Each 63 A fuse switch has two screw terminals, and each needs one of these: 200,000 a year. It clamps copper wire of 1.5 to 35 mm² (7.9 mm across), or a 5 x 1.5 mm comb pin, against the back of a copper strap.

The datum is the M6 x 1 screw's tip, which bears on the strap's front. The strap is upright, 9 mm wide and 2 mm thick. The screw's head stays 11.6 mm in front. Turning the screw must draw this part forward; 3 Nm gives about 2.5 kN.

Wires come from above through a mouth 9.4 mm wide, 2 to 10.3 mm behind the datum. None may slip in behind the part once it has moved.

The case has a channel 12.9 mm wide and 10.4 mm high, from 11.9 mm in front to 11.9 mm behind. A slot 8.4 mm wide, 3.1 to 5.2 mm above the screw's axis, runs on to 17.8 mm behind.

I fold a closed frame from 1.5 mm DC01 strip and lap its ends at the front, so the frame makes its own nut. Tapped through both plies, it has 3 mm of thread, and shear is 2500 / (π × 4.8 × 3) = 55 MPa. The screw also ties the lapped ends together.

Inside, the frame is 9.6 mm wide, which clears the strap by 0.3 mm each side. Open, it leaves 8.3 mm for the 7.9 mm wire. It travels 8.1 mm and closes to 0.2 mm, and the nut then stops 0.25 mm short of the screw's head.

A guard 7.6 mm wide is bent back from the floor's upper edge. With the cage closed it covers the mouth behind the floor to within 0.8 mm at the back and 0.9 mm at each side, too little for a 1.5 mm² wire. Reliefs beside it let it bend without tearing. They leave 7.75 mm of side wall, at 2500 / (2 × 1.5 × 7.75) = 108 MPa. The floor's bending at 3 Nm is to be tested, and so is the nut's, as the screw's hole leaves only 4 mm of each ply's 10 mm.

The strip is blanked and folded soft on a multi-slide, then tapped, carbonitrided for the thread and zinc-flake coated against rust.

The part in OpenSCAD (millimetres):

```openscad
// Cage. A folded frame whose lapped ends are the screw's nut; its guard shuts the wire mouth behind the floor as that moves forward.
// Origin: on the screw's axis, at the nut's inner face. With the cage open this is 0.2 mm in front of the screw's tip. y runs back, z up.

$fn = 96;
eps = 0.01;

PLAY = 0.2;
MOUTH_L = 8.3;
SCREW_D = 6;
STRAP_T = 2;
CAGE_T = 1.5;
CAGE_BEND = 0.75;
CAGE_W = 9.6;
CAGE_H = 10;
PLY_GAP = 0.05;
CAGE_L = PLAY + STRAP_T + MOUTH_L;
CAGE_NUT = 2 * CAGE_T + PLY_GAP;
GUARD_W = 7.6;
GUARD_L = 7.3;
GUARD_RELIEF = CAGE_T + CAGE_BEND;
CAGE_SIDE = (CAGE_W + CAGE_T) / 2;
CAGE_FLOOR = CAGE_L + CAGE_T / 2;
CAGE_PATH = [
    [CAGE_BEND - CAGE_W / 2, -CAGE_T / 2],
    [CAGE_SIDE, -CAGE_T / 2],
    [CAGE_SIDE, CAGE_FLOOR],
    [-CAGE_SIDE, CAGE_FLOOR],
    [-CAGE_SIDE, CAGE_T / 2 - CAGE_NUT],
    [CAGE_SIDE, CAGE_T / 2 - CAGE_NUT]
];
GUARD_PATH = [
    [CAGE_FLOOR, 0],
    [CAGE_FLOOR, (CAGE_H - CAGE_T) / 2],
    [CAGE_L + GUARD_L, (CAGE_H - CAGE_T) / 2]
];

function unit(v) = v / norm(v);
function left(v) = [-v.y, v.x];

// The points of a square corner, rounded at radius r on the middle line and shifted s to its left.
function corner(p, a, b, r, s) = [
    for (t = [0 : 360 / $fn : 90])
        p + r * (b - a) + (r - s * cross(a, b)) * (a * sin(t) - b * cos(t))
];

// One face of the sheet, s to the left of its middle line.
function sheet_side(middle, r, s) =
    let (n = len(middle))
    concat(
        [middle[0] + s * left(unit(middle[1] - middle[0]))],
        [for (i = [1 : n - 2])
            each corner(middle[i], unit(middle[i] - middle[i - 1]),
                        unit(middle[i + 1] - middle[i]), r, s)],
        [middle[n - 1] + s * left(unit(middle[n - 1] - middle[n - 2]))]
    );

// A rectangle by its four sides.
module span(u0, u1, v0, v1) {
    translate([u0, v0]) square([u1 - u0, v1 - v0]);
}

// A cylinder from front to back.
module rod(d, y0, y1, z = 0) {
    translate([0, y1, z]) rotate([90, 0, 0]) cylinder(d = d, h = y1 - y0);
}

// Sheet bent along the corners of its middle line.
module strip_section(middle, thickness, bend) {
    r = bend + thickness / 2;
    near = sheet_side(middle, r, thickness / 2);
    far = sheet_side(middle, r, -thickness / 2);
    polygon(concat(near, [for (i = [len(far) - 1 : -1 : 0]) far[i]]));
}

module bent_strip(middle, thickness, bend, width) {
    linear_extrude(height = width, center = true)
        strip_section(middle, thickness, bend);
}

module cage() {
    difference() {
        union() {
            difference() {
                bent_strip(CAGE_PATH, CAGE_T, CAGE_BEND, CAGE_H);
                rotate([90, 0, 90])
                    linear_extrude(height = 2 * CAGE_W, center = true)
                        span(CAGE_L - CAGE_T, CAGE_L + CAGE_T + eps, CAGE_H / 2 - GUARD_RELIEF, CAGE_H);
            }
            rotate([90, 0, 90])
                bent_strip(GUARD_PATH, CAGE_T, CAGE_BEND, GUARD_W);
        }
        rod(SCREW_D, -CAGE_NUT - eps, eps);
    }
}

cage();
```
